A switch box is held on an overhead bus duct by steel straps that straddle the duct. At each strap leg a screw-driven clamp must pull the box tight against the duct's rim.
- Datum: the bolt's axis and the leg's outer face. The leg is 34 mm wide and 4 mm thick. A notch in each edge leaves 27 mm between them and runs 12.5 mm toward the box and 12.2 mm away from it.
- The duct's side lies 4.5 mm inside the datum face. The rear of its rim is 10 mm from the bolt's axis, toward the box.
- M6 bolt with a 12 mm head, tightened by screwdriver to 2 N m; 10 mm of travel.
- A spring, 16 mm outside, lifts the clamp until its underside is 19.5 mm off the leg. There it must leave the duct's path free, and it must let go by itself when the bolt is loosened.
- 6,000 a year, dry indoor use.

The bolt pushes across the duct, but the box has to be pulled toward it, so the clamp is a wedge. It is a U of 3 mm S355 whose two legs slide in the strap's notches, 28 mm apart over the 27 mm that is left there. At 6,000 a year a compound die pays; the blank is then folded and zinc plated.

Each leg's tip is bevelled at 22 degrees. The toe enters 2 mm behind the rim, touches it after 6 mm of travel, and then draws the box in by 0.4 mm per millimetre. With friction on both faces, 22 degrees still releases up to a coefficient of about 0.19. The legs are 23 mm long, so when lifted they stop 0.5 mm short of the strap's inner face.

At 2 N m the bolt pulls about 2 / (0.2 x 0.006) = 1,700 N. That can take the bridge past yield beside its 7 mm hole, where 17 x 3 mm is left, so tightening has to be tested.

The model, in build123d:

```python
"""Clamp. Its legs wedge between the duct's rim and the notches' ends, and grip after 6 of their travel; a screwdriver gives the 2 N m.
The origin is on the bolt's axis at the bridge's underside, which stands CLAMP_LIFT off the leg's outer face when lifted; the box lies toward -y, the duct toward -z."""

from math import radians, tan
from build123d import *

PLATE = 3
STOUT = 4
DUCT_RIM = 12
GUIDE_W = 34
BOLT = 6
BOLT_Z = 26
CLAMP_LIFT = 19.5
CLAMP_W = 24
WEDGE = 22


def outline(*points):
    """A face through (x, y) or (x, y, corner radius)."""
    with BuildSketch() as face:
        Polygon(*[p[:2] for p in points])
        for x, y, r in (p for p in points if len(p) == 3):
            fillet(face.vertices().sort_by_distance((x, y, 0))[0], r)
    return face.face()


def strip(t, *points):
    """The section of a bent strip: its middle runs through (x, y) or (x, y, inside radius)."""
    at = [Vector(p[:2]) for p in points]
    normals = [(b - a).normalized().rotate(Axis.Z, 90) for a, b in zip(at, at[1:])]
    sides = {1: [], -1: []}
    for p, v, m, n in zip(points, at, normals[:1] + normals, normals + normals[-1:]):
        for side, corners in sides.items():
            corner = v + (m + n) * (side * t / 2 / (1 + m.dot(n)))
            corners.append((corner.X, corner.Y, *[r + t * (m.cross(n).Z * side < 0) for r in p[2:]]))
    return outline(*sides[-1], *sides[1][::-1])


def both_sides(*half):
    return [(-p[0], *p[1:]) for p in half[::-1]] + list(half)


def pierce(plane, faces, reach):
    """Cuts faces, sketched on plane, through the part being built, to reach on either side."""
    extrude([plane * face for face in faces], reach, both=True, mode=Mode.SUBTRACT)


t, leg, tip = PLATE, (GUIDE_W - PLATE) / 2, 0.5 - CLAMP_LIFT - STOUT
toe = (STOUT + DUCT_RIM + 2 - BOLT_Z, tip)
with BuildPart() as clamp:
    extrude(Plane.XZ * strip(t, *both_sides((leg, t / 2, t), (leg, tip))), CLAMP_W / 2, both=True)
    pierce(Plane.YZ, [outline(toe, (-CLAMP_W / 2, tip + (toe[0] + CLAMP_W / 2) / tan(radians(WEDGE))), (-CLAMP_W / 2, tip))], GUIDE_W)
    Hole(BOLT / 2 + 0.5)

result = clamp.part
```
